Stiffens a thin door leaf and houses its lock. Datum: the skin's inner face, the line where two leaves meet, and mid-height; mm.

- Skin: 1.5 aluminium, 1 to 330 from the line, ±388 high.
- Seal frame behind: stay within 318 and ±373.
- Hinges: M4 screws at 258 and 280, ±330 high, into tapped steel plates, 42 x 20 x 4, bonded inside behind the holes; arm faces 26 behind the skin, adjusted by 1 to 3 mm shims.
- Lock rod: upright, 56 from the line, 11.5 deep, in 12 mm guides at top and bottom.
- Actuator: 77 x 70, 22.5 deep, spanning 43 to 120 from the line, 185 up; removable from behind on a screwed hatch.
- Lock cable: 10 mm grommet, hinge side, mid-height.
- Handle: 14 deep, 180 high, at the meeting edge, 49 below middle; screws 26 from the line, 70 above and below its centre.
- 500 N pull on the handle.
- 40 a year.

A 1.5 mm skin alone would flap, so I close it into a box with a folded tray of the same sheet, 293 x 714 mm. The depth is 24 mm: the actuator takes 22.5, and a 2 mm shim then fills the space to the hinge arms, with a millimetre to adjust either way.

All four walls end in 14 mm lips for bonding to the skin. Three turn outward. At the meeting edge the wall stands only 2 mm inside the skin's edge, so that lip turns inward.

The handle's recess is cut out of this wall and lip, 181 mm high and 14.5 deep. The back has an 86 x 78 opening for the actuator, with four 5.4 mm holes round it for the hatch's clinch nuts, and the holes for hinges and handle.

Laser and press brake need no special tool. The two 12.5 mm rod holes are drilled after folding, because they must line up across 714 mm.

CAD program (OpenSCAD, mm):

```openscad
// Front door liner. The rear leaf's tray mirrored, with the holes of the lock

$fn = 96;

SHEET = 1.5;
CAB_X = 272;
IN_X = CAB_X - SHEET;
GRIP_H = 172;
GRIP_Z = -49;
GRIP_DEPTH = 14;
GRIP_SCREW = [26, 70];
WIRE_HOLE = 10;
HINGE_Z = 330;
HINGE_SCREWS = [258, 280];
LINER_DEPTH = 24;
LINER_Y = 296;
LINER_Z = 357;
LINER_EDGE = 3;
LINER_LIP = 14;
ROD_X = 259;
ROD_Y = -56;
GUIDE_D = 12;
ACTUATOR_Z = 185;
HATCH = [86, 78];
HATCH_Y = -82;
HATCH_EDGE = 8;

eps = 0.01;

HINGE_HOLES = [for (z = [-HINGE_Z, HINGE_Z], y = HINGE_SCREWS) [y, z]];
GRIP_SCREWS = [for (s = [-1, 1]) [GRIP_SCREW[0], GRIP_Z + s * GRIP_SCREW[1]]];
LOCK_LEAD = [-LINER_DEPTH / 2, 0];
HATCH_SCREWS = [for (i = [-1, 1], j = [-1, 1])
    [HATCH_Y + i * (HATCH[0] / 2 + HATCH_EDGE), ACTUATOR_Z + j * (HATCH[1] / 2 + HATCH_EDGE)]];

function arc(x, y, r, from, to, n = $fn / 4) =
    [for (k = [0:n]) let (w = from + (to - from) * k / n) [x + r * cos(w), y + r * sin(w)]];

// Section of a wall folded up from a sheet t thick, with a lip outward (+x), or inward if negative.
// Each bend has the inside radius t.
module folded(t, height, lip) {
    x = lip > 0 ? 3 * t : 0;        // centre of the lip's bend
    y = height - 2 * t;
    r = lip > 0 ? t : 2 * t;        // its radius on the wall's outer face
    from = lip > 0 ? 180 : 0;
    polygon(concat(
        [[-1, 0]],
        arc(0, 2 * t, 2 * t, -90, 0),
        arc(x, y, r, from, 90),
        [[2 * t + lip, y + r], [2 * t + lip, y + 3 * t - r]],
        arc(x, y, 3 * t - r, 90, from),
        arc(0, 2 * t, t, 0, -90),
        [[-1, t]]
    ));
}

// A wall that rises toward +x, its outer face toward +y, centred along z
module flange(length, lip)
    rotate([180, 0, 90])
        linear_extrude(length, center = true)
            folded(SHEET, LINER_DEPTH, lip);

// (x, z) toward -y
module front() rotate([90, 0, 0]) children();

// (y, z) toward +x
module side() rotate([90, 0, 90]) children();

// Round holes at places on a plane, from start to end along its normal
module drill(d, start, end, at)
    for (p = at)
        translate([p[0], p[1], start - eps])
            cylinder(d = d, h = end - start + 2 * eps);

// A tray that stiffens the leaf, bonded to the skin by a lip on each of its four walls
module rear_door_liner() {
    back = -LINER_DEPTH;
    a = LINER_EDGE + 2 * SHEET;
    b = LINER_Y - 2 * SHEET;
    z = LINER_Z - 2 * SHEET;

    difference() {
        union() {
            translate([back, a, -z]) cube([SHEET, b - a, 2 * z]);
            translate([back, b, 0]) flange(2 * z, LINER_LIP);
            translate([back, a, 0]) rotate([180, 0, 0]) flange(2 * z, -LINER_LIP);
            for (s = [-1, 1])
                translate([back, (a + b) / 2, s * z])
                    rotate([s * 90, 0, 0])
                        flange(b - a, LINER_LIP);
        }
        translate([-GRIP_DEPTH - 0.5, 0, GRIP_Z - (GRIP_H + 9) / 2])
            cube([GRIP_DEPTH + 1.5, a + LINER_LIP, GRIP_H + 9]);
        side() {
            drill(4.5, back, back + SHEET, HINGE_HOLES);
            drill(3.4, back, back + SHEET, GRIP_SCREWS);
        }
    }
}

difference() {
    mirror([0, 1, 0]) rear_door_liner();

    drill(GUIDE_D + 0.5, -LINER_Z, LINER_Z, [[ROD_X - IN_X, ROD_Y]]);
    side() {
        translate([HATCH_Y, ACTUATOR_Z, -LINER_DEPTH - eps])
            linear_extrude(SHEET + 2 * eps)
                offset(r = 3) square([HATCH[0] - 6, HATCH[1] - 6], center = true);
        drill(5.4, -LINER_DEPTH, SHEET - LINER_DEPTH, HATCH_SCREWS);
    }
    front() drill(WIRE_HOLE, LINER_Y - SHEET, LINER_Y, [LOCK_LEAD]);
}
```
